The foot of a light guide stands free behind a sheet-metal cage and must be kept centred over an LED on the host board. Measure in mm from the LED's centre and the board's top.

- The guide's leg is vertical, 2.5 in diameter, and starts 1.15 above the board. A collar on it, 3.8 in diameter, has its underside 4.05 high and needs support.
- The LED is 0.8 high and must stay uncovered.
- The cage's rear wall has its outer face 4.1 forward and is 0.25 thick. Two openings in it run from 4.85 to 6.65 either side of centre, and from 1.0 to 2.8 high.
- The guide is already in place; this part comes on from behind in one straight push, without tools, and stays.
- UL 94 V-0 material, -40 to 85 °C.
- Yearly need: 200,000.

One push has to make two snaps, one on the guide and one in the wall. A moulding in PA6 V0 can include both, and the material, once conditioned, takes the short bending of the arms and jaws.

Two jaws, 1 mm thick and 0.75 mm beside the bore, point forward with a 2 mm throat between them. Each opens by 0.25 mm to pass the 2.5 mm leg, then closes round it in a matching bore. Over the 2.85 mm from the slit's end to the throat the strain is 1.5 × 1 × 0.25 / 2.85² = 4.6%, once per assembly. Dry PA6 yields at about 4%, so the holders must be conditioned to normal moisture before assembly, which raises that to over 10%. A tapered entry finds the leg. The slot between the jaws runs right through the deck, so the LED stays uncovered. The deck passes only 0.15 mm above the board, so the LED and its solder must be less than 2 mm wide across the push. The jaws' tops are 4.05 mm high and carry the collar.

At each side a 1.1 mm arm, freed by a slit, ends in a barb that hooks 0.40 mm behind the edge of its opening. Over a length of 4.9 mm the strain on entry is 1.5 × 1.1 × 0.40 / 4.9² = 2.7%, once per assembly. The mould parts at the barbs' underside, so they need no slides.

The part in FreeCAD (millimetres):

```python
"""Pipe holder.

The LED's centre is at x = -64.5, y = 0. +x is forward, and z = 0 is the board's top.
"""

import math

import FreeCAD as App
import Part
from FreeCAD import Vector

T = 0.25
RELIEF = 0.4  # corner radius of the slits and jaws
REAR = -60.4
PIPE_D = 2.5
PIPE_X = -64.5
PIPE_FOOT = 1.15
HOLDER_END, HOLDER_W, HOLDER_LOW, HOLDER_DECK, HOLDER_TOP = -69, 13, 0.15, 1.65, 4.05
CHEEK_T, CHEEK_SLOPE, DRAFT = 1.1, (1.2, 1.9), 1
ARM_L, ARM_SLIT = 4.5, 1
JAW_ROOT, JAW_SLIT_END, JAW_TIP = -67, -66.6, -62.4  # two jaws snap round the pipe's foot
JAW_T, JAW_GAP, JAW_BACK, JAW_LEAD, JAW_SLOPE = 1, 2, 1.3, (0.9, 0.4), 1.9
BARB, BARB_L, BARB_H, BARB_PLAY = 0.55, 0.9, 1.5, 0.15


def opening(u0, v0, u1, v1, z=0):
    """A rounded rectangle between two corners, from z up to the holder's top."""
    box = Part.makeBox(u1 - u0, v1 - v0, HOLDER_TOP - z, Vector(u0, v0, z))
    upright = [e for e in box.Edges if abs(e.tangentAt(e.FirstParameter).z) > 0.5]
    return box.makeFillet(RELIEF, upright)


def prism(points, direction):
    """A closed outline, extruded along direction."""
    return Part.Face(Part.makePolygon(points + points[:1])).extrude(direction)


length, outer, inner, catch = REAR - HOLDER_END, HOLDER_W / 2, HOLDER_W / 2 - CHEEK_T, REAR + T + BARB_PLAY
gap, jaw, back = JAW_GAP / 2, JAW_GAP / 2 + JAW_T, JAW_ROOT - JAW_BACK

# half of the deck
deck = Part.makeBox(length, outer, HOLDER_DECK - HOLDER_LOW, Vector(HOLDER_END, 0, HOLDER_LOW))

# the wedge narrows along its y, which is then turned up to z
inset = (HOLDER_TOP - HOLDER_DECK) * math.tan(math.radians(DRAFT))
cheek = Part.makeWedge(
    HOLDER_END, HOLDER_DECK, -outer, -outer + inset, HOLDER_END + inset,
    REAR, HOLDER_TOP, -inner, -inner - inset, REAR - inset,
).rotated(Vector(0, 0, 0), Vector(1, 0, 0), 90)
cheek_slope = prism([
    Vector(HOLDER_END, 0, HOLDER_TOP - CHEEK_SLOPE[1]),
    Vector(HOLDER_END + CHEEK_SLOPE[0], 0, HOLDER_TOP),
    Vector(HOLDER_END, 0, HOLDER_TOP),
], Vector(0, outer, 0))

# barb that snaps behind the rear wall
barb = prism([
    Vector(x, y, PIPE_FOOT) for x, y in [
        (REAR - T, inner), (catch + BARB_L, inner), (catch + BARB_L, outer), (catch + BARB_PLAY, outer + BARB),
        (catch, outer + BARB), (catch, outer), (REAR - T, outer),
    ]
], Vector(0, 0, BARB_H))

# jaw; its back slopes down to the deck
jaw_slope = prism([
    Vector(back, 0, HOLDER_TOP - JAW_SLOPE),
    Vector(back + JAW_SLOPE, 0, HOLDER_TOP),
    Vector(back, 0, HOLDER_TOP),
], Vector(0, jaw, 0))
jaw_lead = prism([
    Vector(x, y, 0) for x, y in [
        (JAW_TIP - JAW_LEAD[0], gap), (REAR, gap), (REAR, jaw), (JAW_TIP, jaw), (JAW_TIP, gap + JAW_LEAD[1]),
    ]
], Vector(0, 0, HOLDER_TOP))
pipe = Part.makeCylinder(PIPE_D / 2, HOLDER_TOP, Vector(PIPE_X, 0, 0))
other_half = Part.makeBox(length, outer, HOLDER_TOP + 1, Vector(HOLDER_END, -outer, 0))

half = deck.fuse(cheek).cut(cheek_slope).fuse(barb)
half = half.cut(opening(REAR - ARM_L, inner - ARM_SLIT, 0, inner))  # lets the cheek spring
half = half.fuse(opening(back, -jaw, JAW_TIP, jaw, HOLDER_DECK)).cut(jaw_slope)
# the jaw springs between two slits, and holds the pipe's foot over the host's LED
half = half.cut(opening(JAW_ROOT, -gap, 0, gap))
half = half.cut(opening(JAW_SLIT_END, jaw, 0, jaw + ARM_SLIT))
half = half.cut(jaw_lead).cut(pipe).cut(other_half).removeSplitter()

result = half.fuse(half.mirror(Vector(0, 0, 0), Vector(0, 1, 0))).removeSplitter()
Part.show(result)
```
